Design the lid of a boat's electronics pod, opened at every battery change and tight to 1 m of water; 40 a year. It closes an opening 106 mm long and 152 wide, corners R36, in a flat roof 139 mm long that slopes down aft by 22°. Datum: the opening's centre, in the roof's plane. M3 inserts, 4 mm deep, lie 61 fore and aft at 38 to each side, and 84 to each side at mid-length. The lid carries a 12 mm stop button 36 forward and 32 to port, and a 6 mm cable gland 24 forward. An upright antenna mast has a 19 mm foot, 39.5 forward and 38 above the datum measured level and plumb, and an M12 spigot 10 long with a nut 15 across flats. The battery's flat top, 2.5 below the datum, 134 wide on the centre line and from 8 to 83 forward, measured level, needs holding down.

Sloping lid, upright boss and level posts in one piece suit powder printing in PA12, sealed and painted against seepage.

The plate is 134 × 180 mm, R50, and 7 thick, so it overlaps the opening by 14 mm. That holds a gasket groove, 4.6 mm wide and 2 deep, inboard of the six screws, so their holes stay outside the seal. Heads sink 3 mm; M3 × 8 screws then fill the inserts' 4 mm. At 1 m depth the water presses the lid on with about 160 N.

A 24 mm boss stands plumb for the mast. Its top has an O-ring recess, 1.6 mm deep, and 4.5 mm down, under the 2.9 mm of wall that this leaves, a hexagonal pocket holds the nut, so the mast screws in from above.

Two posts end level, 2 mm over the battery, for 3 mm foam squeezed by 1. A finger recess 4 mm deep and a raised lip behind it give wet hands a hold.

The model, in CadQuery:

```python
"""Hatch. Its origin is the datum, with x aft down the slope, port at -y and z out of the roof.

The places of pod, mast, tray and foam count from the pod's middle, aft, and from the boat's deck, up; on_hatch converts them.
"""

import math
import cadquery as cq

POD_BOTTOM = 8
POD_PLAN = [(-144, 38), (-100, 103), (-23, 129), (147, 110)]
POD_RIDGE = (18, 92, 92)
POD_SLOPE = 22
POD_BASE_T = 4.76
POD_FLOOR = POD_BOTTOM + POD_BASE_T
GROOVE_H = 2
GROOVE_W = 4.6
HATCH_L, HATCH_W, HATCH_R, HATCH_T, HATCH_SINK = 134, 180, 50, 7, 3
HATCH_GASKET_INSET = 11.2
HATCH_HOLE, HATCH_SINK_D = 3.6, 6.5  # for M3: ISO 273 coarse and DIN 974
HATCH_SCREWS = [(-61, -38), (-61, 38), (0, -84), (0, 84), (61, -38), (61, 38)]
HATCH_X = (POD_RIDGE[0] + POD_PLAN[-1][0]) / 2
HATCH_Z = POD_RIDGE[2] - (HATCH_X - POD_RIDGE[0]) * math.tan(math.radians(POD_SLOPE))
GRIP_X, GRIP_L, GRIP_W, GRIP_H = 36, 76, 14, 4
LIP_X, LIP_L, LIP_W, LIP_H = 50, 110, 10, 6  # the raised lip behind the grip
BUTTON_AT = (-36, -32)
BUTTON_D = 12
MAST_X = 43
MAST_Z = 104
MAST_BOSS_D = 24
MAST_THREAD = 12
MAST_SPIGOT = 10
MAST_NUT_AF = 15
MAST_GRIP = 4.5
MODEM_GLAND_X, MODEM_GLAND_D = -24, 6
TRAY_T = 3.04
TRAY_GAP = 1.6
TRAY_Z = POD_FLOOR + TRAY_GAP
TRAY_TOP = TRAY_Z + TRAY_T
BATTERY = (75, 134, 46)
FOAM_X, FOAM_Y, FOAM, FOAM_SQUEEZE = 56, 52, (28, 20, 3), 1  # the hatch holds the battery down
FOAM_TOP = TRAY_TOP + BATTERY[2] + FOAM[2] - FOAM_SQUEEZE
RING_GROOVE_H = 1.6
SIDES = (-1, 1)


def hatch_outline(inset, height):
    return (
        cq.Workplane("XY")
        .rect(HATCH_L - 2 * inset, HATCH_W - 2 * inset)
        .extrude(height)
        .edges("|Z")
        .fillet(HATCH_R - inset)
    )


def hatch_seal(width, height):
    outer = hatch_outline(HATCH_GASKET_INSET - width / 2, height)
    return outer.cut(hatch_outline(HATCH_GASKET_INSET + width / 2, height))


def on_hatch(x, z):
    """An upright place on the pod's centre line, in the hatch's own coordinates."""
    hatch_location = cq.Location((HATCH_X, 0, HATCH_Z), (0, 1, 0), POD_SLOPE)
    return cq.Workplane(cq.Plane(hatch_location.inverse * cq.Location((x, 0, z))))


top = cq.Workplane("XY", origin=(0, 0, HATCH_T))
above = cq.Workplane("XY").box(HATCH_L, HATCH_W, 40, centered=(True, True, False))

boss = on_hatch(MAST_X, MAST_Z).circle(MAST_BOSS_D / 2).extrude(-20).intersect(above)

lip = (
    cq.Workplane("XY", origin=(LIP_X, 0, HATCH_T))
    .slot2D(LIP_L, LIP_W, 90)
    .extrude(LIP_H)
    .faces(">Z")
    .edges()
    .fillet(3)
)

# two posts bear on the battery
posts = (
    on_hatch(FOAM_X, FOAM_TOP)
    .pushPoints([(0, side * FOAM_Y) for side in SIDES])
    .rect(*FOAM[:2])
    .extrude(20)
    .cut(above)
)

hatch = (
    hatch_outline(0, HATCH_T)
    .faces(">Z")
    .edges()
    .fillet(2.5)
    .union(boss)
    .union(lip)
    .union(posts)
)

hatch = (
    hatch.copyWorkplane(on_hatch(MAST_X, MAST_Z))
    .cboreHole(MAST_THREAD + 0.4, MAST_THREAD + 5.4, RING_GROOVE_H, MAST_SPIGOT)
)

# keeps the mast's nut from turning
nut_r = (MAST_NUT_AF / 2 + 0.25) / math.cos(math.radians(30))
nut_corners = [
    (nut_r * math.cos(math.radians(a)), nut_r * math.sin(math.radians(a)))
    for a in range(30, 390, 60)
]
nut = on_hatch(MAST_X, MAST_Z - MAST_GRIP).polyline(nut_corners).close().extrude(-40)

# finger grip
grip = (
    cq.Workplane("XY", origin=(GRIP_X, 0, HATCH_T))
    .slot2D(GRIP_L, GRIP_W, 90)
    .extrude(-GRIP_H)
)

hatch = hatch.cut(nut).cut(grip).cut(hatch_seal(GROOVE_W, GROOVE_H))

result = (
    hatch.copyWorkplane(top)
    .pushPoints([(MODEM_GLAND_X, 0)])
    .hole(MODEM_GLAND_D + 0.5)
    .copyWorkplane(top)
    .pushPoints(HATCH_SCREWS)
    .cboreHole(HATCH_HOLE, HATCH_SINK_D, HATCH_SINK)
    .copyWorkplane(top)
    .pushPoints([BUTTON_AT])
    .hole(BUTTON_D + 0.4)
)
```
